On a pallet stacker's carriage, the inner web of each fork needs tying to the upright structure behind it. Measure from the heel, with heights from the floor. The web stands from 23 to 88 mm high; from 68 up it rounds over into the fork's top, at an outside radius of 20. Above it, in the same plane, is a 20 mm cheek plate from 12 to 65 mm behind the heel. A 12 mm face plate has its back at 12 behind, from 88 up, and a 20 x 50 beam lies from 65 to 85 behind, 88 to 138 high. All are weldable steel. The pallet rests at 88, so nothing in front of the heel may stand higher. A cross tie passes 103 behind. Each fork carries 6.87 kN at 600 mm. Six hundred a year, half for each side.

A fork's moment is 6.87 × 600 = 4.1 kNm, and half of it comes up the inner web. The tie has to turn that from the flat fork into the upright face, so I use one flat plate that lies against both web and cheek and can be welded to everything it touches.

It is laser cut from 20 mm S355. Where it passes up between beam and face it is 53 wide. The middle of that section is 38.5 behind the heel, so the inner web's half grows to 6.87 × 638.5 / 2 = 2.19 kNm. With the cheek beside it, 2.19 kNm on two 20 × 53 sections makes 117 MPa in bending. Even alone the plate would see 234, and S355 this thick yields at 345.

Below, it runs from the beam's back to 145 mm in front of the heel. From 30 mm on, its top slopes from 88 down to 66, so the fork's stiffness doesn't end in one step. Its lower edge is at 28, which leaves 5 mm of web for a weld. Above 68 the fork's rounded corner leaves a groove beside the plate; it is filled with weld from the beam forward, before the cheek and face go on, because they cover it behind the heel. This weld must not stand above 88 anywhere: cheek and face sit at that height, and so does the pallet. Above, it climbs the face to 220. The plate is flat, so the same piece serves both forks. It is tumbled before welding.

The part in OpenSCAD (millimetres):

```openscad
// Heel gusset. It ties a fork's inner web to the carriage's beam and face.

$fn = 96;

FORK_TOP = 88;
FORK_BACK = -85;
CARRIAGE_HALF = 380;
FACE_T = 12;
BEAM = [20, 2 * CARRIAGE_HALF, 50];
GUSSET_T = 20;
GUSSET_TOP = 220;
GUSSET_TOE = 145;

beam_x = FORK_BACK + BEAM[0];
beam_z = FORK_TOP + BEAM[2];

module gusset() {
    rotate([90, 0, 0])
        linear_extrude(height = GUSSET_T, center = true)
            polygon([
                [FORK_BACK, 28],
                [GUSSET_TOE, 28],
                [GUSSET_TOE, 66],
                [30, FORK_TOP],
                [-FACE_T, FORK_TOP],
                [-FACE_T, GUSSET_TOP],
                [-FACE_T - 15, GUSSET_TOP],
                [beam_x, beam_z],
                [beam_x, FORK_TOP],
                [FORK_BACK, FORK_TOP]
            ]);
}

gusset();
```
